A user pulls down the arm of a bench cut-off stand by this handle, with one hand, bare or gloved. It stands on a flat, round seat 15.4 mm across on the edge of an aluminium arm, square to it, with an M8 hole threaded 17 mm deep in the centre. The pull is normally below 25 N, but the handle must bear 150 N downward or sideways anywhere along its length. It works in a dry workshop among dust and stray sparks. Production is 20,000 a year.

Polypropylene moulded round a standard M8 x 35 bolt makes grip and fixing one piece. The bolt stands out 11 mm, within the 17 mm of thread, and its hexagon head keys it against turning in the plastic.

The grip is about 19 mm across and 61 mm long, on an eight-sided neck that narrows to fit the 15.4 mm seat. A solid grip would cool slowly and sink, so it is hollow from the free end to just above the bolt's head, with walls of roughly 2 to 2.6 mm.

The ring round the bolt's head is the weak plastic section. There 150 N at the tip, 59 mm from the head's underside, gives 8.85 Nm over about 410 mm³, or 22 MPa, against a yield near 30 MPa. From there down the bolt takes over the bending. At the seat, 83 mm from the tip, it bears up to 12.45 Nm over 26.5 mm³ at the thread's root, or 470 MPa, so it must be of class 8.8, which yields at 640 MPa. A small bead at the end helps to stop the hand slipping off.

The model, in FreeCAD:

```python
"""Handle."""

from math import cos, pi, radians, sin, tan

import FreeCAD as App
import Part
from FreeCAD import Vector

HANDLE_L = 83
HANDLE_D = 19.6
HANDLE_NECK = 22
HANDLE_BOLT_Z = 24
HANDLE_BOLT = (8, 35)


def turn(points):
    """A profile of (radius, z) revolved about z."""
    wire = Part.makePolygon([Vector(x, 0, z) for x, z in points + points[:1]])
    return Part.Face(wire).revolve(Vector(0, 0, 0), Vector(0, 0, 1), 360)


def polygon(flats, sides=6):
    r = flats / 2 / cos(pi / sides)
    points = [Vector(r * cos(2 * pi * i / sides), r * sin(2 * pi * i / sides), 0) for i in range(sides)]
    return Part.Face(Part.makePolygon(points + points[:1]))


HEXAGON = {4: (7, 2.8, 3.2), 5: (8, 3.5, 4.7), 8: (13, 5.3, 6.8)}  # across flats, height of head and of nut


def make_hexagon(flats, h):
    r, c = flats / 2, flats * 0.06
    blank = turn([(0, 0), (r, 0), (r * 1.16, c), (r * 1.16, h - c), (r, h), (0, h)])
    return polygon(flats).extrude(Vector(0, 0, h)).common(blank)


def make_bolt(d, length):
    rod = Part.makeCylinder(d / 2, length, Vector(0, 0, -length))
    return make_hexagon(*HEXAGON[d][:2]).fuse(rod)


def make_neck(flats, h, taper):
    """An octagon that narrows downwards from z = h to 0, as two crossed square frustums."""
    top = flats / 2
    bottom = top - h * tan(radians(taper))
    square = Part.makeWedge(-bottom, 0, -bottom, -top, -top, bottom, h, bottom, top, top)
    square.rotate(Vector(0, 0, 0), Vector(1, 0, 0), 90)
    square.rotate(Vector(0, 0, 0), Vector(0, 0, 1), 22.5)
    crossed = square.copy()
    crossed.rotate(Vector(0, 0, 0), Vector(0, 0, 1), 45)
    return square.common(crossed)


r = HANDLE_D / 2
handle = turn([(0, HANDLE_NECK), (r - 0.7, HANDLE_NECK), (r, HANDLE_L - 3), (r + 0.3, HANDLE_L - 2), (r + 0.3, HANDLE_L - 1), (r - 0.6, HANDLE_L), (r - 2.2, HANDLE_L),
               (r - 3.2, HANDLE_BOLT_Z + 8), (0, HANDLE_BOLT_Z + 8)])
handle = handle.fuse(make_neck(16.6, HANDLE_NECK, 3.5))
handle = handle.cut(make_bolt(*HANDLE_BOLT).translated(Vector(0, 0, HANDLE_BOLT_Z)))

result = handle.removeSplitter()
Part.show(result)
```
